This is the moving column of a hydraulic jack: it stands on a piston, slides 130 mm through a top nut, and pushes up a head with as much as 3,190 N. Piston and head each have a 16.04 mm spigot, 14 mm long, to press into its ends. The nut has a 22 mm bore with an O-ring of 21.2 x 1.8 mm in a groove of 25 mm diameter, goes on from above over the finished column, and its top lies 151.5 mm above the piston's shoulder when the jack is down; dust and damp reach the part outside the nut, and 2,000 are needed a year.

The column works in compression, and a tube carries that easily: 3,190 N over 176 mm² is 18 MPa. A 16 mm bore, reamed right through, receives both spigots.

The outside is 21.9 mm, a running fit in the nut. It leaves 1.55 mm for the O-ring's 1.8 mm cord, a squeeze of 14%. The length of 153.5 mm brings the upper end 2 mm above the nut with the jack down, so the head never strikes the nut.

What decides material and finish is the surface. It passes through a seal, and grit and rust would soon ruin that. So it is drawn tube in C45, turned to length, ground, and hard chromed with 15 µm; the bore is plugged meanwhile to keep its press size.

A 0.5 mm chamfer at the upper end lets the nut's O-ring climb onto the ram without being cut.

The part in CadQuery (millimetres):

```python
"""Ram."""

import cadquery as cq

RAM_D, RAM_L, RAM_BORE = 21.9, 153.5, 16

ram = (
    cq.Workplane("XY")
    .circle(RAM_D / 2)
    .extrude(RAM_L)
    .faces(">Z")
    .chamfer(0.5)
    .faces(">Z")
    .workplane()
    .hole(RAM_BORE)
)

result = ram
```
